Air for a small petrol engine is compressed by this wheel, which turns at 200,000 rpm, anticlockwise seen from its inlet, and absorbs 16 kW. The yearly number is 20,000.

Take the wheel's rear clamping face as datum. There it sits on a steel sleeve 8.7 mm across; a nut with a 9.2 mm face presses on it 23 mm further forward with 3 kN, and a 4.185 mm shaft passes through. The compressor housing fixes the blade tips at 33.5 mm across the inlet and 45 mm at the outlet, which is open from 3.4 to 6.2 mm. Behind the wheel a fixed wall stands at 2 mm outside a 31 mm circle, and a seal plate 19 mm across at −0.5 mm.

At 471 m/s rim speed the wheel's own mass is the main load, so it has to be light: aluminium A356, investment cast and hardened to T6.

Six full blades leave the inlet open, and six shorter ones between them guide the air at the rim. All sweep backward there. The full blades taper from about 1.4 mm at the inlet hub to about 1 mm at the tip, with 0.5 mm root fillets, and their inlet edges are turned sharp.

The bore is the worst place. Behind the rim the back is flat to 36 mm across, 0.6 mm clear of the wall, then swells 2.6 mm rearward to the clamping face, which puts metal round the bore where it relieves the stress. I still estimate 260 MPa there, more than A356 yields at, so the full speed is missed until a stronger alloy is chosen. Back, clamping face and 4.2 mm bore are cut in one chucking to keep them square.

The part in FreeCAD (millimetres):

```python
"""Compressor wheel. z = 0 is the fixed wall behind the rim, 2 mm forward of the clamping face, and z rises toward the inlet.

TOP_Z, SEAT_Z, WHEEL_Z and NUT_Z are stations along the whole shaft; only their differences count here.
"""

import math
import FreeCAD as App
import Part
from FreeCAD import Vector

TOP_Z = 75.6
SEAT_Z = 72.2  # seat of the compressor wheel
WHEEL_Z = 74.2  # fixed wall behind the rim
NUT_Z = 95.2
LAND_D = 9.5
STEM_BORE = 4.2
ROOT_R = 0.5
COMPRESSOR_D, INDUCER_D, COMPRESSOR_BLADES, COMPRESSOR_START, HUB_NOSE_D = 45, 33.5, 6, 12, 10.6
COMPRESSOR_BACK, COMPRESSOR_SEAT, BACK_HUB_D = 0.6, SEAT_Z - WHEEL_Z, 36  # the back swells into a hub that relieves the bore
COMPRESSOR_L, EXIT_TOP, SPLITTER_NOSE = NUT_Z - WHEEL_Z, 4.2, 0.9
COMPRESSOR_ROWS = [(0.8, -78, 8, 1.5, 0.85), (4.2, -65, 5.2, 1.5, 0.85), (6.3, -53.5, 3.4, 1.5, 0.75), (8.3, -41.5, 2.2, 1.5, 0.65),
                   (10.1, -31, 1.4, 1.5, 0.6), (12.9, -16, 1, 1.5, 0.6), (15.2, -2, 0.8, 1.5, 0.6), (17.1, 10.5, 0.7, 1.5, 0.6)]
SPLITTER_ROWS = [*COMPRESSOR_ROWS[:4], (*COMPRESSOR_ROWS[4][:3], SPLITTER_NOSE, SPLITTER_NOSE)]
LEADING_EDGE = [(5.5, 18.5), (5.7, 17.4), (6.5, 16.9)]  # turned across the leaning blades, which leaves them sharp
COMPRESSOR_HUB = [(27, 1.3), (COMPRESSOR_D / 2, TOP_Z - WHEEL_Z), (17, 2.2), (12, 4.2), (8, 8), (6, 13), (HUB_NOSE_D / 2, 19)]
AXIS = Vector(0, 0, 1)


def path(points):
    """Straight edges through (radius, z) points."""
    return Part.makePolygon([Vector(r, 0, z) for r, z in points]).Edges


def tangent_arc(start, heading, end):
    """An arc between two (radius, z) points that leaves the first along a unit heading."""
    start, heading, end = (Vector(r, 0, z) for r, z in (start, heading, end))
    chord = end - start
    normal = (chord - heading * chord.dot(heading)).normalize()
    radius = chord.dot(chord) / (2 * chord.dot(normal))
    centre = start + normal * radius
    middle = centre + ((start + end) * 0.5 - centre).normalize() * radius
    return Part.Arc(start, middle, end).toShape()


def turn(edges):
    """Revolve a closed profile about the shaft."""
    return Part.Face(Part.Wire(edges)).revolve(Vector(0, 0, 0), AXIS, 360)


def blade(rows, reach):
    """A twisted, tapering blade, lofted through straight sections that stand square to it."""
    sections = []
    for k, (z, heading, offset, inner, outer) in enumerate(rows):
        below, above = rows[max(k - 1, 0)], rows[min(k + 1, len(rows) - 1)]
        twist, drift = math.radians(above[1] - below[1]) / (above[0] - below[0]), (above[2] - below[2]) / (above[0] - below[0])
        root_lean, lean = (math.atan(s * twist + drift) for s in (5, 0.7 * reach))
        root, tip = inner / 2 / math.cos(lean - root_lean), outer / 2
        place = (App.Placement(Vector(0, 0, 0), App.Rotation(AXIS, heading))
                 * App.Placement(Vector(0, offset, z), App.Rotation(Vector(1, 0, 0), -math.degrees(lean))))
        corners = [Vector(3, -root, 0), Vector(reach, -tip, 0), Vector(reach, tip, 0), Vector(3, root, 0)]
        corners = [place.multVec(c) for c in corners]
        sections.append(Part.Wire(Part.makePolygon(corners + corners[:1]).Edges))
    return Part.makeLoft(sections, True, False, False, 8)


def add_blades(body, rows, start, shortest=0):
    """Set a ring of blades on a body and round their roots, save for edges up to the shortest length."""
    one = blade(rows, COMPRESSOR_D / 2 + 1)
    blades = [one.rotated(Vector(0, 0, 0), AXIS, start + k * 360 / COMPRESSOR_BLADES) for k in range(COMPRESSOR_BLADES)]
    joined = body.fuse(blades)
    old_edges = Part.makeCompound([e for part in (body, *blades) for e in part.Edges])

    def is_new(edge):
        middle = edge.valueAt((edge.FirstParameter + edge.LastParameter) / 2)
        return Part.Vertex(middle).distToShape(old_edges)[0] > 0.01

    roots = [e for e in joined.Edges if e.Length > max(shortest, 1e-6) and is_new(e)]
    return joined.makeFillet(ROOT_R, roots)


def compressor_casting():
    """Hub, full blades and splitters, before the tips and both ends are cut."""
    curve = Part.BSplineCurve()
    curve.interpolate(Points=[Vector(r, 0, z) for r, z in COMPRESSOR_HUB],
                      InitialTangent=Vector(-1, 0, 0), FinalTangent=Vector(0, 0, 1))
    hub = turn([curve.toShape()] + path([
        COMPRESSOR_HUB[-1],
        (HUB_NOSE_D / 2, COMPRESSOR_L + 1),
        (0, COMPRESSOR_L + 1),
        (0, COMPRESSOR_SEAT - 1),
        (COMPRESSOR_HUB[0][0], COMPRESSOR_SEAT - 1),
        COMPRESSOR_HUB[0],
    ]))
    bladed = add_blades(hub, COMPRESSOR_ROWS, COMPRESSOR_START, shortest=2)
    return add_blades(bladed, SPLITTER_ROWS, COMPRESSOR_START + 180 / COMPRESSOR_BLADES)


# The line of the blade tips, from inlet to outlet, then the back, from its flat to the seat, and the bore
inducer_end, exit_top = (INDUCER_D / 2, EXIT_TOP + 6.8), (COMPRESSOR_D / 2, EXIT_TOP)
back_hub, land = (BACK_HUB_D / 2, COMPRESSOR_BACK), (LAND_D / 2, COMPRESSOR_SEAT)
envelope = turn([
    *path([(INDUCER_D / 2, COMPRESSOR_L), inducer_end]),
    tangent_arc(inducer_end, (0, -1), exit_top),
    *path([exit_top, (COMPRESSOR_D / 2, COMPRESSOR_BACK), back_hub]),
    tangent_arc(back_hub, (-1, 0), land),
    *path([land, (STEM_BORE / 2, COMPRESSOR_SEAT), (STEM_BORE / 2, COMPRESSOR_L), (INDUCER_D / 2, COMPRESSOR_L)]),
])

inlet = turn(path([(COMPRESSOR_D, COMPRESSOR_L), (COMPRESSOR_D, LEADING_EDGE[-1][1]), *LEADING_EDGE[::-1],
                   (LEADING_EDGE[0][0], COMPRESSOR_L), (COMPRESSOR_D, COMPRESSOR_L)]))

wheel = compressor_casting().common(envelope).cut(inlet)
nose_edges = [e for e in wheel.Edges if e.CenterOfMass.z > COMPRESSOR_L - 0.01]
result = wheel.makeChamfer(0.5, [max(nose_edges, key=lambda e: e.Length)])
Part.show(result)
```
